One wall of a weatherproof box carries the whole elevation axis of a sky instrument. Take that axis as datum: end plates stand 57 mm ahead of it and 105 mm behind, each fastened by two M4 screws, 70 mm below and 10 mm above; the box's floor lies 107 mm below and its roof 53 mm above. Two M3 standoffs of a sun hood pass through each end plate, 94 mm below and 38 mm above the axis, and their tips reach the wall's edge 4 mm from its inner face. From inside comes a bearing housing with a 76 mm flange, four M4 threads on a 67 mm circle and a pilot 57.96 mm across and 2.5 mm long. From outside, a 58 mm shaft seal, 7 mm wide, must sit in line with it. A cover leaves 13 mm of depth from the housing's flange. The worst push on the barrel puts 35 N·m of bending into the wall. It should be light; 40 a year.

Pilot and seal share one 58 mm bore, so a single cut puts them in line. Together they are 9.5 mm long, which sets the plate at 10 mm, with a lead-in chamfer at both mouths.

At 40 a year it is milled from 6061 plate, with bore, pocket and outline cut from the inner side. The full 10 mm stays round the axis and out to the nearer end plate. Behind and below, an L-shaped pocket 7 mm deep leaves a 3 mm skin and takes out about 0.2 kg.

For bending, the end plates react with 35 / 0.162 = 216 N, which makes 22.7 N·m at the axis. Counting only the thick part, less bore and screw holes, 34 × 10² / 6 = 567 mm³ gives 40 MPa, well within 6061.

Rims of 10 to 13 mm stay round the pocket. The end plates' M4 threads run into the edges at mid-thickness, 7.5 mm deep.

The part in CadQuery (millimetres):

```python
"""Bearing plate, as it stands in the instrument: z is up from the tips of its feet, and +x runs behind.

The elevation axis runs along y at x = 0, z = 485; the plate's inner face lies on y = -63.
"""

import cadquery as cq

AXIS_Z = 485  # elevation axis above the foot tips
HOUSING_BOLTS = 67
SEAL_D = 58
FLOOR_Z = 363
HEAD_X = 24
HEAD_Y = 7
BOX_L = 174
BOX_TOP = 538
END_T = 6
FLOOR_T = 15
INNER_L = BOX_L - 2 * END_T
HOOD_SCREWS = [(-74, z) for z in (391, 523)]
WALL_Y = -73
WALL_T = 10
WALL_POCKET = 7
WALL_EDGE_SCREWS = (415, 495)
COARSE = {4: 0.7}


def tapped(d, depth):
    """A blind one is drilled three pitches deeper than its thread."""
    core, bottom = d - COARSE[d], depth + 3 * COARSE[d]
    return [(0, 0), (0, d / 2), (depth, d / 2), (depth, core / 2), (bottom, core / 2), (bottom + 0.3 * core, 0)]


def plain(d, depth):
    """Half section of a blind hole, as (depth, radius); it ends in the drill's point."""
    return [(0, 0), (0, d / 2), (depth, d / 2), (depth + 0.3 * d, 0)]


BOX_X = (HEAD_X - INNER_L / 2, HEAD_X + INNER_L / 2)  # between the end plates
WALL_EDGE = [(WALL_Y + WALL_T / 2, z) for z in WALL_EDGE_SCREWS]
WALL_FACE = cq.Plane(origin=(0, WALL_Y + WALL_T, AXIS_Z), xDir=(1, 0, 0), normal=(0, 1, 0))  # its inner face
HOOD_POSTS = [(HEAD_Y + y, z) for y, z in HOOD_SCREWS]

top, bottom = AXIS_Z - BOX_TOP, AXIS_Z - FLOOR_Z - FLOOR_T
left, right = BOX_X

# housing's pilot from within, seal from without
plate = (
    cq.Workplane(WALL_FACE)
    .moveTo(HEAD_X, (top + bottom) / 2)
    .rect(INNER_L, bottom - top)
    .extrude(-WALL_T)
    .moveTo(0, 0)
    .hole(SEAL_D)
    .edges("%CIRCLE")
    .chamfer(0.5)
)

# pocket around the housing, with a wider radius at its inner corner
inner_corner = cq.selectors.NearestToPointSelector((48, WALL_Y + WALL_T - WALL_POCKET / 2, AXIS_Z - 48))
pocket = (
    cq.Workplane(WALL_FACE)
    .polyline([(48, top + 10), (right - 13, top + 10), (right - 13, bottom - 10), (left + 13, bottom - 10), (left + 13, 48), (48, 48)])
    .close()
    .extrude(-WALL_POCKET)
    .edges(cq.selectors.ParallelDirSelector(cq.Vector(0, 1, 0)) - inner_corner)
    .fillet(8)
    .edges(inner_corner)
    .fillet(20)
)
plate = plate.cut(pocket).polarArray(HOUSING_BOLTS / 2, 0, 360, 4).hole(4.5)

# holes in both ends
edge_holes = [
    (WALL_EDGE, tapped(4, 7.5)),
    (HOOD_POSTS, plain(4, 1)),  # room for the tips of the hood's standoffs
]
for points, profile in edge_holes:
    for x, inward in ((left, 1), (right, -1)):
        for y, z in points:
            drill = (
                cq.Workplane("XY", origin=(x, y, z))
                .polyline([(inward * depth, radius) for depth, radius in profile])
                .close()
                .revolve(360, (0, 0), (1, 0))
            )
            plate = plate.cut(drill)

result = plate
```
